At each fork's heel an upright rib ties fork, carriage and lift together. Positions are (behind the carriage plate's rear face, above the floor), in mm; the plate runs up the front.

- Fork deck: underside at 80, running forward from 0.
- Crank stub at (43, 112): 40 mm shank, R2 fillet, 74 mm flange, four M8 on a 58 mm circle; 29 kN, mainly rearward, from a crank that bears on it 27 mm beside the rib's middle.
- Cross beam, 60 × 60, butts on at 0 to 60, 588 to 648; 10 kN up.
- Guide link beside the rib, at 480: 4.7 kN forward.
- A reamer for 20 mm pins passes at (43, 480) and (43, 545).
- Two lift switches on the wall face forward at (76, 400) and (76, 500), and sense steel within 4 mm. The rib rises 100: the lower one must see it only at the bottom, the upper one only at the top.
- The cover's ledge rests on top, at 698, and ends at 49, 1 short of the cover's rubber lip.

The wall is at 86: stay 5 off it, and 25 above 580. Keep 25 off the floor. 600 a year.

None of these forces acts across the truck, so I make the rib a single plate, laser-cut from 20 mm S355. The stub then bears on 16 mm between its chamfers, at 29,000 / (40 × 16) = 45 MPa. The chamfers are 2 mm, to clear the stub's fillet.

Under the fork deck the rib runs 334 mm forward and tapers from 53 to 18 mm deep, so the stub's thrust enters the fork over a long seam. Round the stub it widens to back the whole flange.

The crank bears 27 mm beside the plate's middle, so the stub also bends the plate sideways, by 29 × 0.027 = 0.78 kN·m. If the 53 × 20 mm neck at the deck's end took all of it, that would be about 220 MPa, and about 320 with the forces along the plate. S355 of this thickness yields at 345, and the fork and the carriage plate, left out here, take a share. But the load returns with every lift, and over half a million lifts a seam here stands only about 100 MPa. How much the neck really carries is still open: strain gauges at the deck's end must show it on the first truck, under full load, before the series is built.

Above the widening round the stub, the upright is 64 mm deep. The link's 4.7 kN, 306 mm higher, bends it by 1.4 kN·m, which is about 105 MPa without the carriage plate's help. The head steps in to 60 mm for the finger gap, and to 49 under the ledge.

A small pad reaches back to 74, 2 mm from the lower switch, and from the upper one when the forks are up. The rest of the upright stays 12 off both. Two 22 mm holes pass the reamer. The stub's seats are reamed and their screw holes tapped after welding, both ribs in line.

CAD program (FreeCAD, mm):

```python
"""Heel rib. y runs rearward and is 0 at the wall, so the carriage plate's rear face is at y = -86; z is the height above the floor."""

import math
import FreeCAD as App
import Part
from FreeCAD import Vector

DUCT = 25
FORK_TOP = 85
FORK_T = 5
FACE, FACE_T, FRAME_T = -96, 2, 8  # the carriage's face, towards the pallet
FRAME_BACK = FACE + FACE_T + FRAME_T
CARRIAGE_TOP = 706
RIM_BACK = -26
LIP = (-36, -1.5)
LEDGE_T = 6
RIB_T = 20
PIN = 20
PIVOT_Y = -43
CRANK_Z, LINK_Z, CYLINDER_Z, CYLINDER_CLOSED = 112, 480, 270, 275
CRANK_BUSH = (44, 40, 30)
STUB_FLANGE = (74, 12)
STUB_CIRCLE = 58
STUB_FILLET = 2
BEAM_Z = CYLINDER_Z + CYLINDER_CLOSED - PIVOT_Y
CARRIAGE_BEAM = (RIM_BACK - FRAME_BACK, 60, 5, DUCT)
LIMIT_Z = 400


def polar(r, angle):
    return r * math.cos(math.radians(angle)), r * math.sin(math.radians(angle))


def circle_of(d, count, start=0):
    return [polar(d / 2, start + 360 * k / count) for k in range(count)]


def outline(*corners):
    """A face at x = -RIB_T / 2 through corners (y, z), or (y, z, radius) where they are rounded."""
    points = [Vector(-RIB_T / 2, c[0], c[1]) for c in corners]
    ends, arcs = [], []
    for k, corner in enumerate(corners):
        here = points[k]
        if len(corner) < 3:
            ends.append((here, here))
            arcs.append(None)
            continue
        back = (points[k - 1] - here).normalize()
        ahead = (points[(k + 1) % len(points)] - here).normalize()
        radius, half = corner[2], back.getAngle(ahead) / 2
        start = here + back * (radius / math.tan(half))
        end = here + ahead * (radius / math.tan(half))
        middle = here + (back + ahead).normalize() * (radius / math.sin(half) - radius)
        ends.append((start, end))
        arcs.append(Part.Arc(start, middle, end).toShape())
    edges = []
    for k, arc in enumerate(arcs):
        edges.append(Part.LineSegment(ends[k - 1][1], ends[k][0]).toShape())
        if arc:
            edges.append(arc)
    return Part.Face(Part.Wire(edges))


def holes(d, *places):
    """Cylinders for round holes through the rib at places (y, z)."""
    return [Part.makeCylinder(d / 2, RIB_T + 2, Vector(-RIB_T / 2 - 1, y, z), Vector(1, 0, 0)) for y, z in places]


def lead_in(piece, *diameters, size=0.5):
    """Chamfers both mouths of the bores of these diameters."""
    mouths = [e for e in piece.Edges if isinstance(e.Curve, Part.Circle) and e.isClosed()
              and any(abs(2 * e.Curve.Radius - d) < 0.01 for d in diameters)]
    return piece.makeChamfer(size, mouths)


under, top, flange = FORK_TOP - FORK_T, CARRIAGE_TOP - FACE_T - LEDGE_T, STUB_FLANGE[0] / 2
profile = outline((FRAME_BACK, under), (-420, under), (-420, under - 18, 5), (-220, 27, 100), (-50, 27, 25),
                  (PIVOT_Y + flange, CRANK_Z - flange, 25), (PIVOT_Y + flange, CRANK_Z + flange, 25), (-22, CRANK_Z + flange + 25, 25),
                  (-22, LIMIT_Z - 20, 3), (-12, LIMIT_Z - 10, 3), (-12, LIMIT_Z + 10, 3), (-22, LIMIT_Z + 20, 3),  # pad for the lift sensors
                  (-22, BEAM_Z - 28, 10), (RIM_BACK, BEAM_Z - 18, 10), (RIM_BACK, BEAM_Z + CARRIAGE_BEAM[1] + 4, 10),
                  (LIP[0] - 1, top - 25, 10), (LIP[0] - 1, top, 3), (FRAME_BACK, top))
rib = profile.extrude(Vector(RIB_T, 0, 0))
bores = holes(CRANK_BUSH[1], (PIVOT_Y, CRANK_Z))
bores += holes(8, *[(PIVOT_Y + u, CRANK_Z + v) for u, v in circle_of(STUB_CIRCLE, 4, 45)])
bores += holes(PIN + 2, (PIVOT_Y, LINK_Z), (PIVOT_Y, CYLINDER_Z + CYLINDER_CLOSED))  # the line reamer passes through these to the lugs
rib = rib.cut(bores)
rib = lead_in(rib, CRANK_BUSH[1], size=STUB_FILLET)

result = rib
Part.show(result)
```
